The left side of a wide wooden drawer carries the drawer and slides on a hardwood rail, in an opening 120 mm high. Take the inner face of the drawer's front and the drawer's lower edge as datums. The front is 119 mm high and has three sockets in its inner face, centred 35, 67 and 99 mm up. They are 12 deep, 16 wide at the floor, and flare by 8° a side; they run straight for 8 mm from the front's end, then finish round, 14.3 mm in at the surface. An 18 mm back starts at 410 mm, and its end stops 9 mm from the side's outer face. A 6 mm bottom lies 10 mm up. The case's front edge is 35 mm ahead of the datum, and its back board 500 mm behind. The loaded drawer weighs 154 N, opens 300 mm in normal use and may be pulled with 200 N. Sixty are made a year.

Wood sliding on wood asks for something hard and close-grained, so the side is beech, 15 mm thick, routed and then waxed.

It is 494 mm long and runs on 66 mm past the drawer's back. With the drawer 300 mm out, 229 mm is still in the case; ending at the back would leave 163, and the drawer would drag harder. Closed, it stops 6 mm short of the back board.

Three dovetails lock into the front, so a pull doesn't rely on glue alone. They are 8 mm thick, to fill just the straight part of each socket, and the full 15 mm behind them covers the round ends. Two 4 mm holes at each tail's root give the cutter a way round the inside corners.

The grooves for bottom and back are 6 deep, which leaves 9 mm of wood. The height of 119 mm gives 1 mm of play in the opening.

CAD program (CadQuery, mm):

```python
"""Drawer side."""

from math import radians, tan
import cadquery as cq

FRIEZE_H = 138
FIT = 0.2
GLUE = 0.1
RAIL_T = 18
DRAWER_H = FRIEZE_H - RAIL_T - 1
DRAWER_IN, DRAWER_L, DRAWER_SIDE_T, DRAWER_BACK_T = 410, 494, 15, 18  # the sides run on past the back
BOTTOM_T = 6
BOTTOM_Y = 10
BOTTOM_IN = 6
TAILS, TAIL_W, TAIL_L, TAIL_T, TAIL_ANGLE, RELIEF_D = (35, 67, 99), 16, 12, 8, 8, 4
BOTH = (1, -1)


def slab(x0, x1, y0, y1, z0, z1):
    return cq.Workplane("XY", origin=(x0, y0, z0)).box(x1 - x0, y1 - y0, z1 - z0, centered=False)


def tail_root():
    return TAIL_W / 2 - GLUE - TAIL_L * tan(radians(TAIL_ANGLE))


def tail_reliefs():
    return [(0, y + k * tail_root()) for y in TAILS for k in BOTH]


def tails():
    tip, root, end = GLUE - TAIL_L, tail_root(), TAIL_W / 2 - GLUE
    return [[(0, y - root), (tip, y - end), (tip, y + end), (0, y + root)] for y in TAILS]


floor = DRAWER_SIDE_T - BOTTOM_IN
side = slab(0, DRAWER_L, 0, DRAWER_H, 0, DRAWER_SIDE_T)
for tail in tails():
    side = side.union(cq.Workplane("XY").polyline(tail).close().extrude(TAIL_T))

reliefs = cq.Workplane("XY").pushPoints(tail_reliefs()).circle(RELIEF_D / 2).extrude(DRAWER_SIDE_T)

result = (
    side.cut(reliefs)
    .cut(slab(0, DRAWER_L, BOTTOM_Y, BOTTOM_Y + BOTTOM_T + FIT, floor, DRAWER_SIDE_T))
    .cut(slab(DRAWER_IN - GLUE, DRAWER_IN + DRAWER_BACK_T + GLUE, BOTTOM_Y, DRAWER_H, floor, DRAWER_SIDE_T))
)
```
